The fixed foot of a six-axis food-handling arm. It carries the first reducer and encloses its drive. Heights are from its underside, angles about the vertical axis.
- Foot plate: 204 mm square, R12 corners; eight M6 at (±88, ±66) and (±66, ±88); 6 mm dowels at (84, −84) and (−84, 84)
- Reducer, seated at 190: body 115 mm, twelve M5 on 132
- Gear pan, from below, seated at 170: 177 mm, four M5 on 168 at 45°
- Top at 200, under a 189 mm round skirt; seal seat 184 mm, 3 deep
- Eight M6 screws with 10 mm heads pass up on a 160 circle: 22°, then 59° to 329° by 45°
- Stop slider's track: radius 79, 16.2 wide, 10.2 deep, 53° each side of 171.5°
- Loads: 450 N·m tilting, 216 N·m twisting
- Daily jet washing
- 400 a year

The part must turn a square foot into a round top without a ledge, and be hollow. At 400 a year that is a cored sand casting in A356, treated to T6, then milled and painted. Flat facets and conical corners lead from the square to the round, so water runs off.

The walls are about 7 mm thick. At the round end they see 450 000 / 184 000 mm³ = 2.4 MPa, so casting sets the wall, not stress. The deck is 20 mm thick, which leaves 9.8 mm under the slider's groove. Eight 11 mm holes let the 10 mm screw heads through.

The foot is an 18 mm flange, deep enough for blind M6 threads. Its opening is 180 mm, so that the 177 mm pan can enter. One dowel has a round hole and the other a slot, which takes up an error in their pitch.

The part in build123d (millimetres):

```python
"""Base."""

import math
from collections import namedtuple
from functools import cache
from build123d import *

SWIVEL = 14
ZERO_MARK = (2.5, 1)
LEAD = 0.5
PITCH = {2: 0.4, 2.5: 0.45, 3: 0.5, 4: 0.7, 5: 0.8, 6: 1, 8: 1.25, 9.73: 0.907, 10: 1.5, 16: 1.5, 20: 1.5, 55: 0.75}
DOWEL_PLAY = 0.02
DOWEL_SLOT = 1
Hollow = namedtuple("Hollow", "name od flange pcd screw body depth face length bore shaft out_d out_pcd out_screws out_screw in_d in_pcd in_screw grams")
HOLLOW_32 = Hollow("strain wave reducer, hollow unit 32 with output spigot, 50 to 1, 76 N m, bore 36", 147, 11, 132, 5, 115, 32.5, 25, 65.5, 36, 44, 97, 72, 12, 5, 54, 45, 4, (3060, 900, 400))
HOLLOW_SCREWS = 12
Seal = namedtuple("Seal", "bore seat od depth gap land track")
SWIVEL_SEAL = Seal(178, 184, 187, 3, 8, 176, 188)
DRILL_POINT = 118
FOOT_W = 204
FOOT_R = 12
FOOT_PITCH = (176, 132)
FOOT_DOWEL = 84
BASE_SECTIONS = [(0, FOOT_W, FOOT_R), (172, 197, 95), (194, 195, 96), (200, 189, 93.5)]  # height, width, corner radius
BASE_ROOM = [(18, 188, 15), (167, 184, 89)]
BASE_H, BASE_OPENING, DECK_Z, SWIVEL_Z = 200, 180, 170, 190
PAN_D = 177
PAN_PILOT_H = 6
PAN_PCD = 168
TABLE_Z = 213
TABLE_PCD = 160
TABLE_SCREWS = 8
TABLE_SCREW_ASIDE = 8  # degrees by which the first screw gives way to the stop dog
STOP_R = 79
STOP_DEPTH = 10.2
STOP_GROOVE = (53, 16.2, 4.5)
BASE_MARK_D, BASE_MARK_Z, BASE_MARK_APART, BASE_MARK_DEPTH = 12, (5, 15), 6.4, 0.6  # two shallow flutes leave a tick in the middle of each side
UP = Location()
DOWN = Rot(180, 0, 0)
BACK = Rot(0, -90, 0)


def section(profile):
    """Half section of a round piece, through (diameter, station) or (diameter, station, chamfer)."""
    corners, points = [Vector(p[0] / 2, p[1]) for p in profile], []
    for k, corner in enumerate(corners):
        cut = profile[k][2] if len(profile[k]) > 2 else 0
        points += [corner + (other - corner).normalized() * cut for other in (corners[k - 1], corners[(k + 1) % len(corners)])] if cut else [corner]
    with BuildSketch(Plane.XZ) as sketch:
        with BuildLine():
            Polyline(*points, close=True)
        make_face()
    return sketch.sketch


def turned(profile):
    with BuildPart() as part:
        revolve(section(profile), Axis.Z)
    return part.part


def tube(bore, od, low, high, edge=0):
    return turned([(bore, low, edge * bool(bore)), (od, low, edge), (od, high, edge), (bore, high, edge * bool(bore))])


def sector(radius, middle, half, width, corner, z):
    """A length of a ring, so many degrees to each side of its middle, with radial ends."""
    with BuildSketch(Plane.XY.offset(z)) as sketch:
        with BuildLine():
            inner, outer = [CenterArc((0, 0), radius + side * width / 2, middle - half, 2 * half, mode=Mode.PRIVATE) for side in (-1, 1)]
            add([inner, outer])
            Line(inner @ 0, outer @ 0)
            Line(inner @ 1, outer @ 1)
        make_face()
        fillet(sketch.vertices(), corner)
    return sketch.sketch


def circle_of(pcd, count, z, start=0, way=UP):
    return [Rot(0, 0, start + 360 * k / count) * Pos(pcd / 2, 0, z) * way for k in range(count)]


def corners_of(pitch, z, way=UP):
    return [Pos(sx * pitch[0] / 2, sy * pitch[1] / 2, z) * way for sx, sy in ((1, 1), (-1, 1), (-1, -1), (1, -1))]


def spots(points, z, way=UP):
    return [Pos(x, y, z) * way for x, y in points]


def sunk(places, depth):
    return [at * Pos(0, 0, -depth) for at in places]


def cut(tool, places):
    with Locations(*places):
        add(tool, mode=Mode.SUBTRACT)


def drill(places, d, depth):
    cut(tube(0, d, -depth, 0), places)


def tap(places, d, reach):
    """A blind thread for a screw that goes in by reach: tapped two pitches deeper, drilled two more."""
    thread, core = reach + 2 * PITCH[d], round(d - PITCH[d], 1)
    cut(turned([(0, 0), (d, 0), (d, -thread), (core, -thread), (core, -thread - 2 * PITCH[d]), (0, -thread - 2 * PITCH[d])]), places)


def ream(places, d, depth):
    """A blind reamed hole, drilled 1.5 deeper."""
    cut(turned([(0, 0), (d, 0), (d, -depth), (round(d - 0.2, 1), -depth), (round(d - 0.2, 1), -depth - 1.5), (0, -depth - 1.5)]), places)


def facing(place, other):
    """The place, turned about its z until its x points at the other."""
    to = (place.inverse() * other).position
    return place * Rot(0, 0, math.degrees(math.atan2(to.Y, to.X)))


def hole_and_slot(places, d, depth):
    """For two dowels whose pitch may be out."""
    ream(places[:1], d + DOWEL_PLAY, depth)
    with BuildPart() as tool:
        with BuildSketch():
            SlotCenterToCenter(DOWEL_SLOT, d + DOWEL_PLAY)
        extrude(amount=-depth)
    cut(tool.part, [facing(places[1], places[0])])


def drill_cone(d):
    return d / 2 / math.tan(math.radians(DRILL_POINT / 2))


def spot_drill(places, d, tip):
    """What a drill leaves whose tip goes so far under the place."""
    cut(turned([(0, -tip), (d, drill_cone(d) - tip), (d, 8), (0, 8)]), places)


Seat = namedtuple("Seat", "at top steps")  # a stepped bore along -z of its place; steps: (diameter, floor, lead-in)


def bore(seat):
    profile, level = [(0, seat.top)], seat.top
    for d, floor, lead in seat.steps:
        profile += ([(d + 2 * lead, level), (d, level - lead)] if lead else [(d, level)]) + [(d, floor)]
        level = floor
    cut(turned(profile + [(0, level)]), [seat.at])


FOOT_SCREWS = corners_of(FOOT_PITCH, -5.5, DOWN) + corners_of(FOOT_PITCH[::-1], -5.5, DOWN)
FOOT_DOWELS = spots([(FOOT_DOWEL, -FOOT_DOWEL), (-FOOT_DOWEL, FOOT_DOWEL)], 0)


def seal_step(seal, face):
    return seal.seat, face - seal.depth, 0.3


TURRET_SCREWS = circle_of(TABLE_PCD, 1, TABLE_Z, TABLE_SCREW_ASIDE, DOWN) + circle_of(TABLE_PCD, TABLE_SCREWS, TABLE_Z, way=DOWN)[1:]
TURRET_WAYS = [Rot(0, 0, SWIVEL) * at * DOWN for at in sunk(TURRET_SCREWS, SWIVEL_Z - TABLE_Z)]
BASE_TOP = Seat(UP, BASE_H, [seal_step(SWIVEL_SEAL, BASE_H), (SWIVEL_SEAL.bore, SWIVEL_Z, 0), (HOLLOW_32.body, DECK_Z - 4, LEAD)])
BASE_MOUTH = Seat(DOWN, 0, [(BASE_OPENING, -BASE_ROOM[0][0] - 1, 0)])
STOP_ANGLE = SWIVEL + 180 - 180 / TABLE_SCREWS  # between two of the holes for the turret's screws
STOP_FLOOR = SWIVEL_Z - STOP_DEPTH
BASE_MARKS = [Rot(0, 0, 90 * k) * Pos(FOOT_W / 2 - 0.2 - BASE_MARK_DEPTH + BASE_MARK_D / 2, side * BASE_MARK_APART / 2, 0) for k in range(4) for side in (-1, 1)]
BASE_ZERO = [Pos(-BASE_SECTIONS[2][1] / 2, 0, BASE_SECTIONS[2][0] - 3) * BACK]


def slider_groove():
    """Its floor."""
    return sector(STOP_R, STOP_ANGLE, *STOP_GROOVE, STOP_FLOOR)


def squircles(sections):
    with BuildPart() as body:
        for z, width, radius in sections:
            with BuildSketch(Plane.XY.offset(z)):
                RectangleRounded(width, width, radius)
        loft(ruled=True)
    return body.part


@cache
def base_room():
    with BuildPart() as room:
        add(squircles(BASE_ROOM))
        fillet([edge for face in room.faces().filter_by(Plane.XY) for edge in face.edges()], 3)
    return room.part


@cache
def make_base():
    with BuildPart() as base:
        add(squircles(BASE_SECTIONS))
        cut(base_room(), [UP])
        bore(BASE_TOP)
        bore(BASE_MOUTH)
        drill([Pos(0, 0, DECK_Z)], PAN_D, PAN_PILOT_H)  # the gear pan's seat under the deck
        drill(circle_of(HOLLOW_32.pcd, HOLLOW_SCREWS, SWIVEL_Z) + circle_of(PAN_PCD, 4, SWIVEL_Z, 45), 5, SWIVEL_Z - DECK_Z)
        drill(TURRET_WAYS, 11, SWIVEL_Z - DECK_Z)  # the turret's screws go in through these
        tap(sunk(FOOT_SCREWS, 5.5), 6, 10.5)
        hole_and_slot([at * DOWN for at in FOOT_DOWELS], 6, 11)
        extrude(slider_groove(), STOP_DEPTH, dir=(0, 0, 1), mode=Mode.SUBTRACT)
        cut(tube(0, BASE_MARK_D, *BASE_MARK_Z), BASE_MARKS)
        spot_drill(BASE_ZERO, *ZERO_MARK)
    return base.part


result = make_base()
```
